Each motor pod of a drone has a window through which a lamp inside shows red to people around it. Heights count down from the pod's top face; depths count inward from the wall's outside.

- The window is 13 mm wide at the top and 11 mm wide at its foot, 29 mm down, where its corners have a 3 mm radius.
- It is open at the top. A foam gasket lies across it there and must find a level edge.
- The wall is die-cast aluminium, painted. It is 1.6 mm thick at the top and 2.8 mm at the window's foot, where its outside stands 0.4 mm further out. Seen from above it bulges outward with a 19 mm radius; depths count from its middle at the top.
- A circuit board with the lamp begins 4 mm in.
- Rain, sun, knocks in the carrying case and vibration from the motor below.
- Four to an aircraft: 80,000 a year.

The lens must pass light, take knocks and close a hole in a wall. Polycarbonate does this better than acrylic, which cracks more easily, and it is moulded in red so that no filter is needed. The grade must be UV-stabilised, as plain polycarbonate yellows and turns brittle in the sun. At 80,000 a year a polished two-plate mould pays.

The piece is a 4 mm thick plug. Its straight part is 2.4 mm deep. At the top that takes in the 1.6 mm wall and the 0.8 mm by which it curves back at the sides; at the foot it takes in most of the thicker wall. It ends 1.6 mm short of the board. It is 0.15 mm smaller than the window at the sides and the foot and is bonded in. A gap of 0.03 mm would be too little for a painted casting: the window's sides lean by 1 in 29, so if casting and paint take 0.05 mm on each side, such a lens stops about 0.6 mm too high and lifts the gasket. With 0.15 mm, 0.1 mm is then left for the adhesive. A jig holds the lens at its depth and level with the pod's face until that has set, as nothing in the window does.

The outer 1.6 mm slopes in by about 2 mm on every side. The lens stands proud there, so light also leaves through the slopes, to the sides. The top edge of the straight part lies level with the pod's face, so the gasket runs across it without a step.

The model, in build123d:

```python
"""Tip lens. x points out of the pod and z up; the middle of the wall's outside is at x = 35 at the top, and the pod's top face at z = 16."""

import math
from build123d import *

POD_TOP = 16
GAP = 0.15  # at the window's sides and foot, for casting, paint and adhesive
LENS = [(-5.5, -13, 3), (5.5, -13, 3), (6.5, POD_TOP + GAP), (-6.5, POD_TOP + GAP)]  # the window, drawn higher by the gap so that the lens ends level with the pod's face
SIDE_VIEW = Plane.YZ  # y, z; its normal points out of the pod


def outline(points, inset=0):
    """A face through corners (x, y, radius), its edges moved in by inset."""
    spots = [Vector(p[0], p[1]) for p in points]
    hand = math.copysign(1, sum(a.cross(b).Z for a, b in zip(spots, spots[1:] + spots[:1])))
    bends = []
    for k, spot in enumerate(spots):
        come, go = (spot - spots[k - 1]).normalized(), (spots[(k + 1) % len(spots)] - spot).normalized()
        turn = math.atan2(come.cross(go).Z, come.dot(go))
        spot += Vector(-(come + go).Y, (come + go).X) * (hand * inset / (1 + come.dot(go)))
        if len(points[k]) < 3 or not points[k][2]:
            bends.append([spot])
            continue
        radius = max(points[k][2] - inset * math.copysign(1, turn * hand), 0.3)
        run = radius * math.tan(abs(turn) / 2)
        bends.append([spot - come * run, spot + (go - come).normalized() * (radius / math.cos(turn / 2) - radius), spot + go * run])
    edges = []
    for bend, following in zip(bends, bends[1:] + bends[:1]):
        edges += [Edge.make_three_point_arc(*bend)] if len(bend) == 3 else []
        edges.append(Edge.make_line(bend[-1], following[0]))
    return Face(Wire(edges))


def tiers(points, levels, on=Plane.XY, mode=Mode.ADD):
    """A ruled loft through levels (height, inset) of an outline; a level may bring an outline of its own."""
    return loft([on.offset(z) * outline(own[0] if own else points, inset) for z, inset, *own in levels], ruled=True, mode=mode)


with BuildPart() as lens:
    tiers(LENS, [(32.6, GAP), (35, GAP), (36.6, 2.2)], SIDE_VIEW)

result = lens.part
```
